A small servo motor in a robot's elbow drives a hollow reducer by a belt. A support must carry the motor's plate on the reducer's rear face and lead the motor's heat into the reducer's case.

- Datum: the reducer's axis and rear face; x points to the motor.
- The plate lies 14 mm behind the face, so that the pulleys line up. Two M4 × 25 screws at (13, ±23.5) pass through the 4 mm plate and the support into the reducer.
- Two M3 × 10 screws at (-19.1, ±19.1) hold the support by itself.
- Pulley: 42.5 mm over its flange, 2 to 10.5 mm behind the face.
- Belt: leaves towards +x, at most 20.9 mm either side of the axis. From x = 18 mm its span must be open sideways for a tension gauge.
- Reducer and support enter through a 64 mm bore.
- Elbow's inner wall: on one side, from 17.5 mm off the axis outward, it curves in behind the reducer. It is 14 mm behind the face at x = -12 mm and only 6.5 mm at x = -25 mm.
- Belt pull about 70 N at peak; motor 0.56 kg.
- 1,500 a year.

Heat and roundness settle this one: aluminium 6061-T6, turned from tube. The ring is 62 mm outside, to pass the 64 mm bore, and 45 mm inside, which leaves 1.2 mm round the pulley's flange. It is 14 mm high, the distance the belt needs.

Only two pads keep that height, one on each side, where the M4 screws clamp plate, pad and reducer together. That makes a short, solid path for the heat. Separate posts would carry the load as well but conduct less.

The rest is milled down to a 2 mm web. At the back this clears the elbow's inner wall, which a full ring would hit, lets the M3 heads sit low and leaves 8 mm of screw for the reducer. Between the pads it opens the belt's way, about 1 mm clear of the belt. Beyond x = 18 mm it leaves the span free for the gauge. The web keeps both pads in one piece, so they are faced together.

The part in CadQuery (millimetres):

```python
"""R saddle."""

import math
import cadquery as cq

CLEARANCE = {3: 3.4, 4: 4.5, 5: 5.5, 6: 6.6, 10: 12}


def polar(radius, degrees):
    return radius * math.cos(math.radians(degrees)), radius * math.sin(math.radians(degrees))


R_REAR = 64
R_POSTS = [(13, 23.5), (13, -23.5)]
SADDLE_LENGTH = 14
SADDLE_WEB = 2
SADDLE_SCREWS = [polar(27, 135), polar(27, -135)]


def level(z):
    return cq.Workplane("XY", origin=(0, 0, z))


saddle = (
    level(0)
    .circle((R_REAR - 2) / 2)
    .circle(45 / 2)
    .extrude(SADDLE_LENGTH)
    .faces("<Z or >Z")
    .edges()
    .chamfer(0.3)
)

# reducer
reducer_holes = level(-1).pushPoints(SADDLE_SCREWS).circle(CLEARANCE[3] / 2).extrude(SADDLE_LENGTH + 2)

# motor plate
plate_holes = level(-1).pushPoints(R_POSTS).circle(CLEARANCE[4] / 2).extrude(SADDLE_LENGTH + 2)

# foot
foot = level(SADDLE_WEB).center(-22.5, 0).rect(27, 76).extrude(SADDLE_LENGTH - SADDLE_WEB)

# way for the belt
belt_way = (
    level(SADDLE_WEB)
    .polyline([(7, -16.4), (22, -13.6), (22, 13.6), (7, 16.4)])
    .close()
    .offset2D(4.5, "arc")
    .extrude(SADDLE_LENGTH - SADDLE_WEB)
)

# way for the gauge
gauge_way = level(SADDLE_WEB).center(27, 0).rect(18, 64).extrude(SADDLE_LENGTH - SADDLE_WEB)

result = (
    saddle
    .cut(reducer_holes)
    .cut(plate_holes)
    .cut(foot)
    .cut(belt_way)
    .cut(gauge_way)
)
```
